A hollow cast robot arm has a hand opening low on its outer side, through which fitters reach a cable clamp. Please close it with something they can take off with one key.

Measured from the opening's centre, with the arm upright: the opening is 82 mm wide and 110 mm high, with 10 mm corner radii. The machined land round it is flat and reaches out to 130 × 154 mm. It has four M6 threads, 50 mm to each side, two of them 62 mm above the centre and two 63 mm below. When the arm leans right back, one lower corner of the land passes behind a fixed cable duct, with 11 mm between them.

It carries no load beyond a knock from a carton or an elbow. Cardboard dust and cleaning splashes reach it, and people brush past its edges. We build 1,500 arms a year with one opening each.

With a flat land and no load, a flat lid is enough: 3 mm DC01 sheet, laser-cut and painted. Between screws 100 and 125 mm apart it is stiff enough to take a knock.

It measures 120 × 148 mm, so it overlaps the opening by 19 mm on every side and stays inside the land by about 3 mm or more. No edge overhangs the land to catch a sleeve. There is no gasket, so how well the flat joint keeps splashes out is to be tested. The corners have a 12 mm radius, and tumbling takes the sharpness off the cut edges before painting. Four 6.6 mm holes match the M6 threads. The thread pattern is 0.5 mm off centre in height, so the holes lie 12 mm from the top edge and 11 mm from the bottom one. M6 socket-head screws hold the lid, all turned with one 5 mm key. Their heads are 6 mm high and stand 9 mm off the land, which leaves 2 mm to the cable duct, so nothing thicker may go under them without a new look at that gap.

The model, in CadQuery:

```python
"""Arm hatch, seen from outside: X to the right, Y up, the land at Z = 0. The origin lies 198 mm below the opening's centre."""

import cadquery as cq

LID = 3
CLEARANCE = {3: 3.4, 4: 4.5, 5: 5.5, 6: 6.6, 8: 9, 10: 11, 12: 13.5, 16: 17.5}


def grid(us, vs):
    return [(u, v) for u in us for v in vs]


HATCH, HATCH_SCREWS = (-60, 60, 124, 272, 12), grid((-50, 50), (135, 260))

u0, u1, v0, v1, r = HATCH

plate = (
    cq.Workplane("XY", origin=((u0 + u1) / 2, (v0 + v1) / 2, 0))
    .rect(u1 - u0, v1 - v0)
    .extrude(LID)
    .edges("|Z")
    .fillet(r)
    .faces(">Z")
    .workplane(origin=(0, 0, LID))
    .pushPoints(HATCH_SCREWS)
    .hole(CLEARANCE[6])
)

result = plate
```
